A lockable gas spring holds up the heavy lid of a cleaning robot. Its lower bolt passes through a thin upright sheet that needs help at that spot.
- Datum: the bolt's axis, M8, level and square to the sheet.
- The sheet is 3 mm steel. The spring's eye is on its inner side, with its middle 12 mm from the inner face. On the outer side, a water tank's wall stands 18 mm from the sheet.
- An upright steel tube, 30 mm deep and 15 mm wide, is welded to the outer side. Its front face is 50 mm behind the bolt.
- The spring acts almost vertically, with up to 1,500 N when locked.
- Indoor use, some damp.
- 300 a year, one per robot.

The part must bring the bolt's moment to the tube.

The eye hangs to one side of the sheet, so the bolt twists it. A small flat plate on the outer side, butted and welded to the upright tube, takes that twist to something stiff.

It is 5 mm S235, laser-cut, 75 × 60 mm with 4 mm corners, and is coated with the welded frame. The 9 mm bolt hole lies 50 mm from the edge that meets the tube and 25 mm from the free edge, at mid-height. With a cap screw's 8 mm head on it, the plate stands 13 mm out from the sheet, which leaves 5 mm to the tank.

From the eye's middle to the middle of the plate is 17.5 mm, so 1,500 N makes 26 N m. In the strip between bolt and tube that gives 3 × 26,250 / (60 × 5²) = 52 MPa in shear, even if the sheet takes no share.

CAD program (CadQuery, mm):

```python
"""Rack doubler. It takes the moment of the gas spring's lower bolt to the rack post, the upright tube.

x runs outward from the sheet's outer face, y to the rear and z up; the bolt's axis lies at y = -120, z = 905.
"""

import cadquery as cq

CLEAR = {3: 3.4, 4: 4.5, 5: 5.5, 6: 6.6, 8: 9, 10: 11}  # clearance holes, ISO 273 medium
PLATE_T = 5
RACK_POST, RACK_POST_Y = (15, 30, 858), -55  # the upright tube's width, depth and length, and the y of its middle
STAY_LOW = (-120, 905)

y, z = STAY_LOW
y0, y1 = y - 25, RACK_POST_Y - RACK_POST[1] / 2

doubler = (
    cq.Workplane("YZ")
    .center((y0 + y1) / 2, z)
    .rect(y1 - y0, 60)
    .extrude(PLATE_T)
    .edges("|X")
    .fillet(4)
    .faces(">X")
    .workplane(origin=(0, y, z))
    .hole(CLEAR[8])
)

result = doubler
```
